- Left side member of a framed, clear lid, 460 mm high, on a nitrogen glove box. It carries one of the lid's two pull handles; 300 a year.
- Datum: the lid's lower left corner, on the outer face.
- Corner blocks fill 0 to 20 and 440 to 460 mm up the side. Their legs, 17.08 mm across, reach 18 mm into the stile; the lower leg is notched at the handle's lower screw.
- Handle: two M4 threaded ends, 8 mm in diameter, 30 and 126 mm up and 14 mm in from the side. Pull: up to 60 N.
- Pane: 3 mm polycarbonate, 3 to 6 mm behind the outer face, its edge 23 mm in from the side. Its conductive rubber channel is 10 mm deep and squeezed from 6.6 to 6 mm wide.
- On the back, 20 mm behind the outer face, a sponge seal is stuck 2.5 to 8.5 mm from the side. The shut lid leaves a 2.7 mm gap there.
- The handle's metal core must be earthed through the stile, and no gas may escape at its screws.

One extruded section in 6063-T6 gives the stile its tube, its pane groove and a flat back for the seal. The tube is 20 mm square with 1.5 mm walls, 420 mm long between the corner blocks. Its single groove is 6 mm wide and 10 mm deep, with lips cut at 45° to meet the rails.

A screw drawn up through both walls would squeeze the tube. So the two walls are drilled differently: 4.5 mm in front for the M4 screw, and 8.2 mm behind. An 8 mm metal spacer enters from the back and stands on the inside of the front wall, and only that wall is clamped. The spacer also earths the handle's metal core, and sealant round it stops gas.

The back holes start 9.9 mm from the side, which clears the seal at 8.5 mm.

Taken as a beam held at its ends, with 60 N at the handle's middle, the stile bends with 60 x 58 x 362 / 420 = 3.0 N·m. That is about 7 MPa through the holes.

The model, in CadQuery:

```python
"""Lid left stile.

The origin is on the lid's left side and outer face, 230 mm above its lower left corner.
x runs up the stile, y in from the side and z toward the back.
"""

import cadquery as cq

TUBE, WALL, LIP, GROOVE, EDGE_R = 20, 1.5, 10, 6, 1.5
LID_H = 460
HANDLE_PITCH = 96
HANDLE_IN, HANDLE_LOW = 14, 30  # from a door's side, and from its lower edge
PILLAR_HOLE = 8.2
FREE_4 = 4.5


def pair(pitch, middle=0):
    return [middle - pitch / 2, middle + pitch / 2]


def clear(span):
    """The length of the bar between two square corners."""
    return span - 2 * TUBE


def handle_drop(height):
    """How far below a door's middle the middle of a low handle lies."""
    return height / 2 - HANDLE_LOW - HANDLE_PITCH / 2


length = clear(LID_H)
holes = [(x, HANDLE_IN) for x in pair(HANDLE_PITCH, -handle_drop(LID_H))]

piece = (
    cq.Workplane("YZ")
    .rect(TUBE, TUBE, centered=False)
    .extrude(length / 2, both=True)
    .edges("|X and <Y and <Z")
    .fillet(EDGE_R)
)
bore = (
    cq.Workplane("YZ", origin=(0, WALL, WALL))
    .rect(TUBE - 2 * WALL, TUBE - 2 * WALL, centered=False)
    .extrude(length / 2, both=True)
)
piece = piece.cut(bore)

# a groove between two square corners
end = length / 2 - LIP
for z in (0, WALL + GROOVE):
    lip = (
        cq.Workplane("XY", origin=(0, 0, z))
        .polyline([(-length / 2, TUBE), (length / 2, TUBE), (end, TUBE + LIP), (-end, TUBE + LIP)])
        .close()
        .extrude(WALL)
    )
    piece = piece.union(lip)

# Holes through one wall. The front carries the first lip, the back lies opposite.
for z, d in ((0, FREE_4), (TUBE - WALL, PILLAR_HOLE)):
    drills = cq.Workplane("XY", origin=(0, 0, z)).pushPoints(holes).circle(d / 2).extrude(WALL)
    piece = piece.cut(drills)

result = piece
```
